Small parts must stay together while they are rinsed in a parts washer. This container holds up to 3 kg of them, nothing smaller than 6 mm across. It stands loose on a flat steel shelf with 6 mm drain holes at 40 mm pitch, and the closed lid leaves 115 mm above that shelf. A hand-aimed stream of water-based detergent, about 5 L/min, must run straight through it, and wet, gloved fingers must be able to lift it out. 20,000 are needed a year.

Holding back 6 mm parts sets the openings: round 5 mm holes, in rows of five at 9 mm pitch. There are five rows in the floor and five in each long wall, enough for liquid to leave both downward and sideways.

Slots 5 mm wide would hold back only what is more than 5 mm thick. An M4 nut, 7 mm across but 3.2 mm thick, would slip through on edge, and so would most washers. A round 5 mm hole is one that nothing 6 mm across can pass. The floor's 25 holes open 490 mm², which passes 5 L/min under about 4 mm of liquid.

The body is drawn from 0.8 mm DC01, then pierced and powder coated. Drawing gives a seamless box about 130 x 210 mm with 25 mm corners and slightly tapered walls. A 7 mm rim turned outward stiffens the mouth and gives gloved fingers a hold.

Flat on the shelf, the floor holes would be mostly blocked. Four pressed feet lift the floor by 2.5 mm. Each is 10 mm across at its tip, so it cannot drop into a 6 mm drain hole. The basket stands about 88 mm high, well under the lid.

The model, in CadQuery:

```python
"""Basket."""

import cadquery as cq

THIN = 0.8
BASKET_CORE = (80, 160)
BASKET_R = 25
BASKET_H = 85
BASKET_FOOT = 2.5
BASKET_HOLE, BASKET_PITCH, BASKET_HOLES = 5, (9, 25), 5  # round, as a flat part would slip through a slot on edge


def strip(points, t):
    """Section of bent sheet. One face follows the points (u, v, inside radius); the metal lies on its left."""
    at = [cq.Vector(*p[:2]) for p in points]
    left = [cq.Vector(0, 0, 1).cross(b - a).normalized() for a, b in zip(at, at[1:])]
    far = [p + (m + n) * (t / (1 + m.dot(n))) for p, m, n in zip(at, left[:1] + left, left + left[-1:])]
    section = cq.Sketch().polygon([p.toTuple() for p in [*at, *far[::-1], at[0]]])
    for n in range(1, len(at) - 1):
        inner, outer = (far, at) if left[n - 1].cross(left[n]).z > 0 else (at, far)
        section.reset().vertices(cq.NearestToPointSelector(inner[n].toTuple())).fillet(points[n][2])
        section.reset().vertices(cq.NearestToPointSelector(outer[n].toTuple())).fillet(points[n][2] + t)
    return section.reset()


def drawn(core, section, t):
    """A pressing, mouth up: the section runs along the sides of the core rectangle and turns about its corners."""
    x, y = core[0] / 2, core[1] / 2
    end = cq.Workplane("XZ", origin=(x, y, 0)).placeSketch(section)
    side = cq.Workplane("YZ", origin=(x, y, 0)).placeSketch(section)
    return (
        cq.Workplane("XY")
        .box(x, y, t, centered=False)
        .union(end.extrude(y))
        .union(end.revolve(90, (0, 0, 0), (0, 1, 0)))
        .union(side.extrude(-x))
        .mirror("XZ", union=True)
        .mirror("YZ", union=True)
    )


BASKET_LINE = [(0, 0), (BASKET_R - 2, 0, 6), (BASKET_R, BASKET_H, 3), (BASKET_R + 7, BASKET_H)]


def basket_feet(inset):
    foot = cq.Solid.makeCone(5, 10, BASKET_FOOT, pnt=cq.Vector(0, 0, inset - BASKET_FOOT))
    return cq.Workplane("XY").rarray(*BASKET_CORE, 2, 2).eachpoint(lambda loc: foot.moved(loc))


floor_holes = (
    cq.Workplane("XY")
    .rarray(*BASKET_PITCH, BASKET_HOLES, BASKET_HOLES)
    .circle(BASKET_HOLE / 2)
    .extrude(THIN)
)
wall_holes = (
    cq.Workplane("YZ", origin=(0, 0, BASKET_H / 2))
    .rarray(*BASKET_PITCH[::-1], BASKET_HOLES, BASKET_HOLES)
    .circle(BASKET_HOLE / 2)
    .extrude(BASKET_CORE[0], both=True)
)

basket = (
    drawn(BASKET_CORE, strip(BASKET_LINE, THIN), THIN)
    .union(basket_feet(0))
    .cut(basket_feet(THIN))
    .cut(floor_holes)
    .cut(wall_holes)
)

result = basket
```
